This pin joins link and crank in the toggle of a power clamp. Take the middle of the link as datum, along the pin's axis.

The link is 9 mm thick with a 15.95 mm bore, and must not turn on the pin. The crank, of case-hardened steel, has an ear on each side, from 4.65 to 13 mm, bored 16.00 mm, and rocks on the pin through about 95°. The housing's walls stand 13.1 mm from the middle on both sides. The pin goes in from one side, through an ear first.

Each clamping stroke ends with 13.6 kN across the pin, during the last few degrees of rocking. At rest it must bear 54 kN. The joint is greased once, for 3 million cycles. Yearly need: 4,000.

At 54 kN the pin is in double shear: 54,000 / (2 x 200 mm²) = 135 MPa. The pressure in the ears matters more, so the pin is of 100Cr6, turned, hardened and ground.

One diameter, 15.97 mm, serves both fits. It has 0.03 mm of play in the ears and 0.02 mm of press in the link, so it slides through the first ear before it grips. Chamfers of 0.5 mm lead it in.

The length of 25.6 mm leaves 0.3 mm to each wall. A groove 1.5 mm wide and about 0.3 mm deep lies near the middle of each ear's contact and stores grease there. What remains bears 27 kN on about 6 x 16 mm, some 275 MPa at rest and 70 MPa in each cycle. A phosphate coat holds grease while the surfaces run in.

CAD program (CadQuery, mm):

```python
"""Crank pin. Origin on one end face, z along the axis; the middle of the link is at z = 12.8. Phosphated; each groove holds grease for one ear of the crank."""

import cadquery as cq

PIN_BORE = 16
PIN_PLAY = 0.03
PIN_EDGE = 0.5
PIN_D = PIN_BORE - PIN_PLAY
CRANK_PIN_L, GREASE_GROOVE = 25.6, (15.4, 3.5, 1.5)  # the groove: diameter, from the end, width


def ring(inner, outer, height):
    return cq.Workplane("XY").circle(outer / 2).circle(inner / 2).extrude(height)


def pin(d, length, edge):
    return cq.Workplane("XY").circle(d / 2).extrude(length).faces("<Z or >Z").edges().chamfer(edge)


d, start, width = GREASE_GROOVE
body = pin(PIN_D, CRANK_PIN_L, PIN_EDGE)
for z in (start, CRANK_PIN_L - start - width):
    body = body.cut(ring(d, PIN_BORE + 1, width).translate((0, 0, z)))

result = body
```
